Our portable roughness tester stands on machined faces that are often wet with coolant, and gets slid about on them. This job is the plate it stands on. It carries the instrument's 2.7 N and a steadying hand of 20 N.

Positions count from the centre of the case, seen from the front. The case's foot is 80.4 x 30 mm with 3 mm corners. Inside it an aluminium frame stands 0.1 proud of the case, on end walls 4 thick centred 34 left and right. These have M2 threads from below, 6.3 in front of and behind the centreline. The measuring head runs level when the work is 0.91 mm below the frame.

The head's skid, 7.5 in diameter, reaches through to the work. On the centreline it travels from 30.75 to 16.75 left of centre. Let in as little coolant as you can. Service takes the plate off to change the head. We make 2,000 a year.

Sliding on machined steel would wear plastic and scratch coatings, and coolant would rust plain steel, so the sole is bare 304 stainless. It is flat, and laser cutting gives outline and slot without a punch tool. The edges are then tumbled.

Sheet of 0.91 mm puts the work where the head runs level. It needn't be stiffer, because the push passes from the frame's walls straight through to the work.

The outline follows the case's foot, 80.4 x 30. The slot is 9 mm wide and 23 long: the skid's 14 mm of travel with 0.75 clear all round. More would only let in coolant.

Four screws from below let service take it off with the case shut. Their 2.2 mm holes are countersunk to 3.5 across, 0.65 deep, so the cone fits within the sheet. Screw heads of 3 mm then sit 0.15 inside the face and can't touch the work.

The model, in OpenSCAD:

```openscad
// Sole.

$fn = 96;

CASE_W = 79.6;
HALF_D = 15;
EDGE_R = 3;
FLARE = 0.4;
SOLE_T = 0.91;
SOLE_W = CASE_W + 2 * FLARE;
MARKS_X = [-30, -18.5, -16];
SKID_X = -20.5;
STROKE = 12.5;
OVERRUN = 0.75;
LEFT_END = MARKS_X[0] - SKID_X - OVERRUN;
RIGHT_END = LEFT_END + STROKE + 2 * OVERRUN;
FRAME_X = 36;
FRAME_WALL = 4;
WALL_X = FRAME_X - FRAME_WALL / 2;
SOLE_SCREWS = [for (x = [-WALL_X, WALL_X], y = [-6.3, 6.3]) [x, y]];
SLOT_W = 9;
SOLE_SINK = 3.5;
SCREW_R = 1.1;
eps = 0.01;

module sole_outline() {
    difference() {
        offset(r = EDGE_R)
            square([SOLE_W - 2 * EDGE_R, 2 * (HALF_D - EDGE_R)], center = true);
        translate([MARKS_X[0] + STROKE / 2, 0])
            hull()
                for (side = [-1, 1])
                    translate([side * (RIGHT_END - LEFT_END) / 2, 0])
                        circle(d = SLOT_W);
    }
}

// Screw hole with a 90 degree countersink, open to the underside
module screw_hole() {
    translate([0, 0, -eps]) {
        cylinder(r = SCREW_R, h = SOLE_T + 2 * eps);
        cylinder(r1 = SOLE_SINK / 2 + eps, r2 = SCREW_R,
                 h = SOLE_SINK / 2 - SCREW_R + eps);
    }
}

difference() {
    linear_extrude(SOLE_T) sole_outline();
    for (p = SOLE_SCREWS)
        translate(p) screw_hole();
}
```
